- Turning ring behind a wheel hub; it carries the inner wheel bearing, the hub seal and the brake disc.
- Datum: the hub's joint face, z inboard.
- Hub: 172 mm bore, 6.5 mm deep, to be sealed; twelve M6 screws on 184 mm, every 30 degrees, reaching z = 11.5. Six 8 mm hollow dowels round every second screw stand out to z = 3.5.
- Bearing cup: 165.9 mm outside, z = 9 to 22.5. It turns under load and must never creep.
- Seal: 170 mm outside, 12 mm wide, flush at z = 42.
- Disc: twelve M8 screws on 184 mm, in line with the M6 ones, reaching z = 23.5. Each passes a spacer with a 10 mm spigot 3.7 mm long.
- Room: 202 mm across near the disc, 204 mm elsewhere.
- Loads: 1,190 Nm of braking; 7.4 kN shock on the bearing.
- Salt, mud, brake dust; 200 a year.

Two rings of screws meet on one 184 mm circle, from opposite ends. That circle sets the shape: the body is 184 mm across, and twelve ribs out to 196 mm give the threads their metal. The ribs at the six dowelled screws are 26 mm wide, the others 14. The bays between them are milled away for mass, with round roots, and a full 198 mm rim remains at the disc.

I turn it from 7075 tube and hard-anodise it against dust and salt. The cup's bore is 0.25 mm under size, and the ring is heated to take it. The fit lets go only some 137 K above room temperature (0.25 / (165.9 × 11e-6)).

A spigot 6 mm long with an O-ring groove centres it in the hub. Twelve M6 at 9 kN and a friction of 0.15 hold 1,490 Nm, above the braking torque, and the dowels back them. Opposed holes end about 2 mm apart. Beside the spacer seats only 2 mm of wall is left, both towards the seal's bore and towards the rim.

The part in FreeCAD (millimetres):

```python
"""Barrel."""

import math
import FreeCAD as App
import Part
from FreeCAD import Vector


def polar(r, angle):
    return r * math.cos(math.radians(angle)), r * math.sin(math.radians(angle))


def circle_of(count, r, start=0):
    return [polar(r, start + 360 * k / count) for k in range(count)]


BARREL_AT = 14
DISC_AT = 56
SPIGOT_PLAY = 0.12
CHAMFER = 0.5
SHRINK = 0.25  # of steel rings in aluminium that is heated to 140 C to take them; they stay tight up to that heat
GROOVE_W = 2.65
GROOVE_DEPTH = 1.55
SEAL_BACK = 1.7


def seal_groove(z, bore):
    return z, GROOVE_W, bore - 2 * GROOVE_DEPTH


WHEEL_BEARING = (127, 165.9, 18.3)
HUB_SEAL = (140, 170, 12)
DRUM_D, PILOT_D, SPIGOT_L = 196, 172, 6
SCREW_R, SCREWS = 92, 24
HUB_BUSH, BUSH_SEATS = (6.4, 8, 8), (3.5, 5)
STUDS = 6
LONG_SCREWS = circle_of(SCREWS, SCREW_R)[::2]
BARREL_D, BARREL_L, BARREL_RIM_Z, BARREL_RIM_D = 184, DISC_AT - BARREL_AT, 35, 198
BARREL_RIBS, BARREL_BLEND = (26, 14), 3.2  # at the dowelled screws, and between them
INNER_CUP_Z = 9
# steps: diameter, end and, where it differs, chamfer
BARREL_OUTSIDE = [(PILOT_D - SPIGOT_PLAY, 0), (DRUM_D, BARREL_RIM_Z, 0), (BARREL_RIM_D, BARREL_L, 0.3)]
BARREL_INSIDE = [(157, INNER_CUP_Z), (WHEEL_BEARING[1] - SHRINK, BARREL_L - HUB_SEAL[2]), (HUB_SEAL[1], BARREL_L)]
BARREL_GROOVE = seal_groove(-SEAL_BACK - GROOVE_W, PILOT_D)
# holes: places, z, way, diameter, depth and, for taps, pitch and thread length
BARREL_TAPS = (LONG_SCREWS, 0, 1, 6, 15.5, 1, 13.5)
BARREL_SEATS = (LONG_SCREWS[::2], 0, 1, HUB_BUSH[1], BUSH_SEATS[0])
BOBBIN_D = 10
BOBBIN_SEAT = 4
DISC_TAPS = (circle_of(12, SCREW_R), BARREL_L, -1, 8, 22.5, 1.25, 20.5)
RIM_SEATS = (DISC_TAPS[0], BARREL_L, -1, BOBBIN_D, BOBBIN_SEAT)


def contour(start, steps, inside=False):
    """The (radius, z) corners of a row of steps, with every outer corner chamfered."""
    points, way = [], -1 if inside else 1
    for k, (d, end, *own) in enumerate(steps):
        r, z = d / 2, steps[k - 1][1] if k else start
        size = own[0] if own else CHAMFER
        first = size and (k == 0 or way * (d - steps[k - 1][0]) > 0)
        last = size and (k == len(steps) - 1 or way * (d - steps[k + 1][0]) > 0)
        points += [(r - way * size, z), (r, z + size)] if first else [(r, z)]
        points += [(r, end - size), (r - way * size, end)] if last else [(r, end)]
    return list(dict.fromkeys((round(r, 6), round(z, 6)) for r, z in points))


def turned(points):
    """The solid that a closed row of (radius, z) corners sweeps around the z axis."""
    corners = [Vector(r, 0, z) for r, z in points]
    face = Part.Face(Part.makePolygon(corners + corners[:1]))
    return face.revolve(Vector(0, 0, 0), Vector(0, 0, 1), 360)


def hole_shape(d, depth, pitch=0, thread=0):
    """One hole along +z: thread, core hole and the drill's point, or a flat seat."""
    if not thread:
        return Part.makeCylinder(d / 2, depth)
    core = (d - pitch) / 2
    point = core * math.tan(math.radians(20))
    return turned([(0, 0), (d / 2, 0), (d / 2, thread), (core, thread), (core, depth), (0, depth + point)])


def drilled(*patterns):
    holes = []
    for at, z, way, *sizes in patterns:
        shape = hole_shape(*sizes).rotated(Vector(0, 0, 0), Vector(1, 0, 0), 90 - 90 * way)
        holes += [shape.translated(Vector(x, y, z)) for x, y in at]
    return holes


def barrel_bay():
    """The hollow between a wide and a narrow rib."""
    wide, narrow = BARREL_RIBS
    near, far = DRUM_D * 0.3, DRUM_D * 0.6
    turn = App.Rotation(Vector(0, 0, 1), 180 / STUDS)
    corners = [
        Vector(near, wide / 2, 0),
        Vector(far, wide / 2, 0),
        turn.multVec(Vector(far, -narrow / 2, 0)),
        turn.multVec(Vector(near, -narrow / 2, 0)),
    ]
    block = Part.Face(Part.makePolygon(corners + corners[:1])).extrude(Vector(0, 0, BARREL_RIM_Z))
    hollow = block.cut(Part.makeCylinder(BARREL_D / 2, BARREL_RIM_Z))
    roots = [e for e in hollow.Edges
             if abs(math.hypot(e.CenterOfMass.x, e.CenterOfMass.y) - BARREL_D / 2) < 1e-3]
    return hollow.makeFillet(BARREL_BLEND, roots)  # round roots


barrel = turned(contour(-SPIGOT_L, BARREL_OUTSIDE) + contour(-SPIGOT_L, BARREL_INSIDE, True)[::-1])
barrel.rotate(Vector(0, 0, 0), Vector(0, 0, 1), 90 / STUDS)  # the seam falls in a bay, clear of the ribs

groove_z, groove_w, groove_d = BARREL_GROOVE
groove = Part.makeCylinder(PILOT_D / 2, groove_w, Vector(0, 0, groove_z)).cut(
    Part.makeCylinder(groove_d / 2, groove_w, Vector(0, 0, groove_z)))
barrel = barrel.cut(groove)

bay = barrel_bay()
bays = [half.rotated(Vector(0, 0, 0), Vector(0, 0, 1), 360 * k / STUDS)
        for half in (bay, bay.mirror(Vector(0, 0, 0), Vector(0, 1, 0)))
        for k in range(STUDS)]
barrel = barrel.cut(bays).removeSplitter()
barrel = barrel.cut(drilled(BARREL_TAPS, BARREL_SEATS, DISC_TAPS, RIM_SEATS))

result = barrel.removeSplitter()
Part.show(result)
```
